Two camera pods, one on each side of a robot's head, tilt together on this shaft. Along x from its middle, 25 × 37 × 7 bearings sit at −61.5 to −54.5 and at 56 to 63. Lip seals run on a 25 mm diameter out to 68 mm on both sides, and a stack of 25 mm bore parts fills 16 to 56: an encoder ring, the drive wheel with an M5 set screw at 42, and a spacer. Each pod's hub slides on from 68.5 mm outward and is held by two M4 set screws a quarter turn apart. The drive gives up to 6 N m. Camera leads of up to 3.5 mm, three in all, enter inside the head near x = −20 and leave through the ends. The outer ends meet damp indoor air. One per robot, 60 robots a year.

Size follows from the bearings and the leads, not from strength. Damp air reaches the ends, so I turn the shaft from 303 stainless bar, 160 mm long, and grind both bearing seats between centres.

A 28 mm collar from −54.5 to 16 gives the bearing at −54.5 and the drive stack a shoulder each. The rest is 25 mm, and the last 11.5 mm at each end is 24.96 mm, so the pod hubs slide on.

A 12 mm bore carries the three leads. They enter by a window 34 × 9 mm in the collar, where the wall is thickest. Even there, 6 N m twists the open section with only about 5 MPa.

Set screws would raise burrs on a round shaft and jam the hubs, so each lands on a flat 1 mm deep: one for the wheel and two at each end.

CAD program (CadQuery, mm):

```python
"""Tilt shaft, drawn along z: the brief's x is z here, from the same middle. With the pods level, +y points up and +x to the back of the head."""

import cadquery as cq

BOTH = (1, -1)


def turned(start, outside, inside, lead_in=0.5):
    """The half section (r, z) of a turned piece. Steps are (d, to z), or (d, d, to z) for a cone; square outer corners get the lead-in."""
    sides = []
    for steps in (outside, inside):
        z, side = start, []
        for *d, to in steps:
            side += [(d[0] / 2, z), (d[-1] / 2, to)]
            z = to
        sides.append(side)
    ring = [cq.Vector(*p) for p in dict.fromkeys(sides[0] + sides[1][::-1])]
    section = []
    for before, p, after in zip(ring[-1:] + ring, ring, ring[1:] + ring[:1]):
        a, b = p - before, after - p
        c = min(lead_in, 0.3 * a.Length, 0.3 * b.Length)
        square = p.x > 0 and a.normalized().cross(b.normalized()).z > 0.999
        section += [p - a.normalized() * c, p + b.normalized() * c] if square else [p]
    return [(round(p.x, 4), round(p.y, 4)) for p in section]


SLIP = 0.04
HEAD = (120, 124, 116)
HEAD_SIDE = 4
HEAD_SHAFT_D = 25
HEAD_SHAFT_BORE = 12
HEAD_FLAT = 11.5
WHEEL_FACE = 8
DRIVE_FOOT = 26
WHEEL_SCREW_Z = 12
WHEEL_FLAT_W = 8
RING_H = 10
TILT_HALF, TILT_WINDOW, TILT_WINDOW_Z = 80, (34, 9), -20
HEAD_INSIDE = HEAD[0] / 2 - HEAD_SIDE
TILT_WHEEL_X = HEAD_INSIDE - DRIVE_FOOT
TILT_FLAT_L = 11
WAVE_FITTED = 1.5
POD_SET_SCREWS = (0, 90)  # a quarter turn apart, so that they press the shaft into the hub's bore
TILT_SHAFT = turned(-TILT_HALF, [(HEAD_SHAFT_D - SLIP, -68.5), (HEAD_SHAFT_D, WAVE_FITTED - HEAD_INSIDE), (28, TILT_WHEEL_X - WHEEL_FACE / 2 - RING_H), (HEAD_SHAFT_D, 68.5),
                                 (HEAD_SHAFT_D - SLIP, TILT_HALF)], [(HEAD_SHAFT_BORE, TILT_HALF)])


def block(x, y, z):
    """A box between two values on each axis."""
    middle = (sum(x) / 2, sum(y) / 2, sum(z) / 2)
    return cq.Workplane("XY", origin=middle).box(abs(x[1] - x[0]), abs(y[1] - y[0]), abs(z[1] - z[0]))


d, z = HEAD_SHAFT_D, TILT_WHEEL_X + WHEEL_SCREW_Z
shaft = cq.Workplane("XZ").polyline(TILT_SHAFT).close().revolve(360, (0, 0, 0), (0, 1, 0))
shaft = shaft.cut(block((-d, d), (HEAD_FLAT, d), (z - WHEEL_FLAT_W / 2, z + WHEEL_FLAT_W / 2)))
for a in POD_SET_SCREWS:  # flats for the pod hubs' set screws
    for end in BOTH:
        flat = block((HEAD_FLAT, d), (-d, d), (end * (TILT_HALF - TILT_FLAT_L), end * TILT_HALF))
        shaft = shaft.cut(flat.rotate((0, 0, 0), (0, 0, 1), a))

# the camera leads go in here
window = cq.Workplane("YZ", origin=(0, 0, TILT_WINDOW_Z)).slot2D(*TILT_WINDOW, angle=90).extrude(d)

result = shaft.cut(window)
```
